A beer tap is held on its wall-mounted shank by one part, which must free the tap while the shank stays clamped. Distances are from the tap body's rear face.

- Body, forward: M30 x 1.5 outside thread to 8 mm; from 9.5 mm the barrel is 29.5 mm across.
- Shank, rearward: a 28.3 mm head 2.5 mm thick, then a 26.5 mm neck. A 40 mm flange sits fixed at 5.3 mm.
- The part draws the head against the body and must not be pinched by the flange.
- It goes on over the shank from behind, before the flange.
- Load: 6 bar on a 21.5 mm bore, or 218 N, and a tilting moment of 14.3 N m from a hard pull on the handle.
- Tightened by hand, then with a hook spanner that has a 4 mm pin.
- Wet, visible, wiped daily.
- 30,000 a year.

The lip has to fit between the shank's head and the flange, a space of 2.8 mm. It is 2.5 mm thick, which leaves 0.3 mm of freedom. Its 26.7 mm bore passes the neck and still catches 0.8 mm of the head all round. That is 69 mm² of bearing, or 3 MPa at 218 N. The tilting moment adds up to 4 × 14,300 / (π × 27.5² × 0.8) = 30 MPa at one side, which brass bears.

The nut is turned from brass CW617N and chromed. The M30 thread has a plain 28.5 mm run-out behind it, which the shank's head can pass. The last 1.5 mm at the mouth is opened to 30.2 mm, to clear the end of the body's thread.

The outside is 33 mm across and 14.5 mm long, with at least 1.1 mm of wall under the knurl's grooves. A coarse, flat-topped knurl gives grip by hand, and four 4.3 mm holes take the spanner. Holes of 4 mm would leave its 4 mm pin no play, and the chrome would narrow them further. The added 0.3 mm lets the pin swing in, with room for the chrome.

The model, in CadQuery:

```python
"""Coupling nut. z runs forward from the lip's rear face, which lies 5 mm behind the tap body's rear face."""

from math import cos, pi, radians, sin, tan
import cadquery as cq

COUPLING_D, COUPLING_P = 30, 1.5  # M30 x 1.5
RELIEF, RUN_OUT = 0.2, 1.5  # room over a thread's crests; pitches that it ends before a shoulder
EDGE = 0.5
SHANK_NECK_D = 26.5
NUT_D = 33
NUT_L = 14.5
NUT_LIP = 2.5
NUT_HOLE_D = 4.3  # play for the spanner's 4 mm pin, and room for chrome
NUT_HOLES = 4
NUT_MOUTH, NUT_BORE = 1.5, SHANK_NECK_D + 0.2  # the mouth is plain, to clear the end of the body's thread
KNURL_TEETH, KNURL_HELIX, KNURL_DEPTH = 48, 30, 0.3
NUT_KNURL = (NUT_D, 0.6, NUT_L - 0.6)


def half(*corners):
    """Half section of a turned shape. Corners are (diameter, z)."""
    return cq.Workplane("XZ").polyline([(d / 2, z) for d, z in corners]).close()


def core_d(d, pitch):
    """Bore for an inside thread."""
    return round(d - pitch, 1)


def thread_end(d, pitch, floor):
    """Corners of the plain bore behind an inside thread, from its floor up."""
    bore, z = core_d(d, pitch), floor + RUN_OUT * pitch
    return [(bore, floor), (bore, z), (d, z)]


def knurl(d, z0, z1, crest):
    """What a diamond knurl takes from diameter d: a ring whose inside is a field of pyramids, with their points at crest above it."""
    rows, faces = round(2 * (z1 - z0) * KNURL_TEETH * tan(radians(KNURL_HELIX)) / (pi * d)), []

    def spot(i, j):
        r = d / 2 + (-KNURL_DEPTH if (i + j) % 2 else crest)
        angle = pi * i / KNURL_TEETH
        return cq.Vector(r * cos(angle), r * sin(angle), z0 + (z1 - z0) * j / rows)

    def facet(points):
        return cq.Face.makeFromWires(cq.Wire.makePolygon(points, close=True))

    for j in range(rows):
        for i in range(2 * KNURL_TEETH):
            cell = [spot(i, j), spot(i + 1, j), spot(i + 1, j + 1), spot(i, j + 1)]
            tip, left, other_tip, right = cell[1:] + cell[:1] if (i + j) % 2 else cell
            faces += [facet([apex, left, right]) for apex in (tip, other_tip)]
    faces += [facet([spot(i, j) for i in range(2 * KNURL_TEETH)]) for j in (0, rows)]
    core = cq.Solid.makeSolid(cq.Shell.makeShell(faces))
    return cq.Workplane("XY", origin=(0, 0, z0)).circle(d / 2 + 1).extrude(z1 - z0).cut(cq.Workplane(obj=core))


nut = (
    half((NUT_D, NUT_L), (NUT_D, 0), (NUT_BORE, 0), (NUT_BORE, NUT_LIP), *thread_end(COUPLING_D, COUPLING_P, NUT_LIP),
         (COUPLING_D, NUT_L - NUT_MOUTH), (COUPLING_D + RELIEF, NUT_L - NUT_MOUTH), (COUPLING_D + RELIEF, NUT_L))
    .revolve(360, (0, 0, 0), (0, 1, 0))
    .edges(cq.selectors.RadiusNthSelector(-1))
    .chamfer(EDGE)
    .cut(knurl(*NUT_KNURL, crest=KNURL_DEPTH))  # coarse, and rolled to half its depth: flat-topped
)

# for a hook spanner
hole = cq.Workplane("YZ", origin=(NUT_D / 4, 0, NUT_L / 2)).circle(NUT_HOLE_D / 2).extrude(NUT_D / 2)
for i in range(NUT_HOLES):
    nut = nut.cut(hole.rotate((0, 0, 0), (0, 0, 1), 360 * i / NUT_HOLES))

result = nut
```
